Under a drone's lower deck, this piece guides a battery drawer in from the tail and leads its plug into the socket. Datum: deck top at the body centre; x right, y forward, z up, in mm.

- Deck underside at z -1.2; screws come down through it at (±33, 10) and (±33, -76). Other screw heads hang to z -2.85 at (±22.5, ±22.5), (±22, -58) and (±13, -84).
- Drawer: tray 52 wide, its front at y 15.2; rails from z -11 to -8, out to x ±28.3, y -95 to 14. It may overrun by 0.6.
- Pack top at z -6; it may swell by 3 and must not touch a screw head.
- Plug 15.5 x 8, centred at x 0, z -16.
- Socket flange against a face at y 21, screws at x ±13; its body is 18.1 x 10.6.
- Loaded drawer: 70 N downward on a hard landing.
- Pushed home by feel, in gloves. 50 a year.

Crews will push the drawer in without looking, so everything starts wide. Over the first 10 mm the grooves open by 3 mm above and below, and the walls between them by 2.3 mm each side. Then they close to 0.3 mm of play. At the far end a funnel 1.5 mm wider all round narrows to 0.15 mm round the plug, just before the socket.

The lips under the rails are 2 mm thick and overlap them by 2 mm. Over 94 mm of length, 35 N a side presses on them with only 0.2 MPa. It acts 2 mm inside the middle of the 1.4 mm wall that carries each lip, and pulls and bends that wall to 2.5 MPa. Between its screws, 86 mm apart, each side bends as a beam to about 5 MPa. Sintered PA12 bears about 45.

A 1 mm roof with its underside at z -3 leaves the pack its 3 mm to swell. Holes in it clear the screw heads, which end 0.15 mm above that underside, so a swollen pack meets the roof first. A large window saves mass.

Grooves, funnel and roof in one piece would need a complex mould, so it is sintered in PA12. Tapping screws hold deck and socket.

CAD program (CadQuery, mm):

```python
"""Battery bay. Two grooved rails with flared mouths, a roof that keeps screw heads off the pack, and the end wall with a funnel before the socket."""

import cadquery as cq

SMALL_PILOT, LARGE_PILOT = 1.7, 2.3  # for tapping screws 2.2 and 2.9
CROWN_H = 50
PLATE_T = 1.2
PLATE_R = 3
FRAME_SPACERS = [(side * x, y) for x, y in ((38, 30), (38, -30), (22, -58)) for side in (-1, 1)]  # one at each arm's root, and two over the pack
STACK_PITCH = 45  # M3 board stack on a 45 mm square
STACK = [(sx * STACK_PITCH / 2, sy * STACK_PITCH / 2) for sx in (-1, 1) for sy in (-1, 1)]
VIDEO_AT = (0, -84)
VIDEO_SCREWS = [(side * 13, VIDEO_AT[1]) for side in (-1, 1)]
PACK_W = 48
PACK_Y = (-99, 14)
PACK_PLAY = 0.8
TRAY_WALL, SLIDE_PLAY, OVERTRAVEL = 1.2, 0.3, 0.6  # the drawer can pass its latched place, so that its latch always catches
RAIL_Z, RAIL_OUT, FLARE, FLARE_L = (-11, -8), 2.3, 3, 10
TRAY_X = PACK_W / 2 + PACK_PLAY + TRAY_WALL
BAY_SCREWS = [(side * 33, y) for y in (10, -76) for side in (-1, 1)]
BAY_Y, BAY_ROOF, BAY_WINDOW = (-95, 21), (-3, -2), (32, (-68, 6))  # the pack can swell by 3
PLUG_W = 15.5
PLUG_H = 8
PLUG_Z = -16
PLUG_PLAY = 0.15
FUNNEL, FUNNEL_Y = 1.5, (16.2, 18.2)
SOCKET_EARS = 13


def both(half):
    return (-half, half)


def slab(x, y, z):
    """A box between three pairs of limits."""
    return (
        cq.Workplane("XY")
        .box(*(b - a for a, b in (x, y, z)))
        .translate((sum(x) / 2, sum(y) / 2, sum(z) / 2))
    )


def upright(d, places, z):
    """Upright bosses or holes between two heights."""
    return cq.Workplane("XY", origin=(0, 0, z[0])).pushPoints(places).circle(d / 2).extrude(z[1] - z[0])


def across(outline, half):
    """A side outline (y, z), extruded to both sides of the middle."""
    return cq.Workplane("YZ").polyline(outline).close().extrude(half, both=True)


def mirrored(half):
    """A closed outline from its half at +x."""
    return half + [(-x, y) for x, y in reversed(half) if x]


inner, groove = TRAY_X + SLIDE_PLAY, TRAY_X + RAIL_OUT + SLIDE_PLAY
mouth, throat, lip, top = BAY_Y[0], BAY_Y[0] + FLARE_L, RAIL_Z[0] - 2, RAIL_Z[1] + SLIDE_PLAY

body = across(
    [(mouth, -PLATE_T), (mouth, RAIL_Z[0] - FLARE - 1), (throat, lip), (BAY_Y[1], lip), (BAY_Y[1], -PLATE_T)],
    groove + 1.4,
)
body = body.union(upright(7.4, BAY_SCREWS, (lip, -PLATE_T)))
body = body.union(slab(both(SOCKET_EARS + 4), (FUNNEL_Y[0], BAY_Y[1]), (PLUG_Z - 8, -PLATE_T)))

passage = (
    cq.Workplane("XY")
    .polyline(mirrored([(groove, mouth), (inner, throat), (inner, FUNNEL_Y[0])]))
    .close()
    .extrude(-CROWN_H)
)
grooves = across(
    [
        (mouth, RAIL_Z[0] - FLARE),
        (throat, RAIL_Z[0]),
        (PACK_Y[1] + OVERTRAVEL, RAIL_Z[0]),
        (PACK_Y[1] + OVERTRAVEL, top),
        (throat, top),
        (mouth, top + FLARE),
    ],
    groove,
)
body = body.cut(passage).cut(grooves)

roof = across(
    [
        (mouth, -PLATE_T),
        (mouth, BAY_ROOF[1]),
        (mouth + 4, BAY_ROOF[0]),
        (FUNNEL_Y[0], BAY_ROOF[0]),
        (FUNNEL_Y[0], BAY_ROOF[1]),
        (mouth + 4, BAY_ROOF[1]),
    ],
    groove,
)
body = body.union(roof)

window = slab(both(BAY_WINDOW[0] / 2), BAY_WINDOW[1], (BAY_ROOF[0], 0)).edges("|Z").fillet(PLATE_R)
screw_heads = [place for place in STACK + FRAME_SPACERS + VIDEO_SCREWS if abs(place[0]) < inner]
body = body.cut(window).cut(upright(6.6, screw_heads, (BAY_ROOF[0], 0)))

funnel = (
    cq.Workplane("XZ", origin=(0, FUNNEL_Y[0], PLUG_Z))
    .rect(PLUG_W + 2 * (PLUG_PLAY + FUNNEL), PLUG_H + 2 * (PLUG_PLAY + FUNNEL))
    .workplane(offset=FUNNEL_Y[0] - FUNNEL_Y[1])
    .rect(PLUG_W + 2 * PLUG_PLAY, PLUG_H + 2 * PLUG_PLAY)
    .loft()
)
socket = slab(
    both(PLUG_W / 2 + 1.5),
    (FUNNEL_Y[1], BAY_Y[1]),
    (PLUG_Z - PLUG_H / 2 - 1.5, PLUG_Z + PLUG_H / 2 + 1.5),
)
ear_pilots = (
    cq.Workplane("XZ", origin=(0, FUNNEL_Y[0], PLUG_Z))
    .pushPoints([(x, 0) for x in both(SOCKET_EARS)])
    .circle(SMALL_PILOT / 2)
    .extrude(FUNNEL_Y[0] - BAY_Y[1])
)
body = body.cut(funnel).cut(socket)
body = body.cut(upright(LARGE_PILOT, BAY_SCREWS, (PLUG_Z, 0))).cut(ear_pilots)

result = body
```
